At the top of an equipment mast, a 620 mm long jib butts squarely against the mast's side, and something has to hold the two together. Both are 90 × 90 mm aluminium profiles with flush front faces and level tops, and a slot runs down the middle of each face, so threads hold only in the solid corners, 27 mm from the centreline. The jib weighs about 10 kg, and 560 mm out from the mast it carries a spring reel with a wire buffer and its conduits, up to 6.5 kg together; the carriage below can stop with about 1 g across the jib. One joint is needed on each of 150 masts a year.

The front faces are flush, so one flat plate across both makes the joint. It is laser-cut from 8 mm 6061.

The load is small: 95 N at 0.31 m and 64 N at 0.56 m give 65 N m at the mast's face. A 1 g stop puts the same moment across the plate, its weak way. The plate is 260 mm high at the mast's face, but the jib grips only its top 90 mm, so only those are counted: 65,000 / (90 × 8² / 6) = 68 N/mm². 6061-T6 yields at about 240.

It covers the mast's full width for 260 mm down, and the jib's full height for 170 mm out. The corner between is cut off at a slant. Two M8 screws go into each profile, 27 mm off its centreline and clear of the slots. They stand 180 mm apart on the mast and 90 mm apart on the jib. The corners are rounded to 5 mm for the hands that work there.

The model, in FreeCAD:

```python
"""Jib gusset."""

import FreeCAD as App
import Part
from FreeCAD import Vector


def grid(us, vs):
    return [(u, v) for u in us for v in vs]


CLEAR = {3: 3.2, 4: 4.5, 5: 5.5, 6: 6.6, 8: 9, 10: 11, 12: 13.5, 16: 17.5, 20: 22, 24: 26}
MAST = 90
GUSSET = (260, 8)
GUSSET_MAST, GUSSET_JIB = grid([27], (-40, -220)), grid((-90, -180), [27 - MAST / 2])  # from the mast's top


def figure(points, thick, radius):
    """A polygon, with its corners rounded."""
    corners = [Vector(x, 0, z) for x, z in points]
    face = Part.Face(Part.makePolygon(corners + corners[:1]))
    solid = face.extrude(Vector(0, -thick, 0))
    return solid.makeFillet(radius, [e for e in solid.Edges if e.BoundBox.YLength > thick / 2])


def plate(blank, thick, points, d):
    """Flat stock with its holes."""
    holes = [Part.makeCylinder(d / 2, thick + 2, Vector(x, 1, z), Vector(0, -1, 0)) for x, z in points]
    return blank.cut(holes)


def about(centre, points):
    return [(centre[0] + u, centre[1] + v) for u, v in points]


side, thick = GUSSET
outline = about((MAST / 2, 0), [(0, 0), (-side, 0), (-side, -MAST), (-MAST, -side), (0, -side)])

result = plate(figure(outline, thick, 5), thick, GUSSET_MAST + GUSSET_JIB, CLEAR[8])
Part.show(result)
```
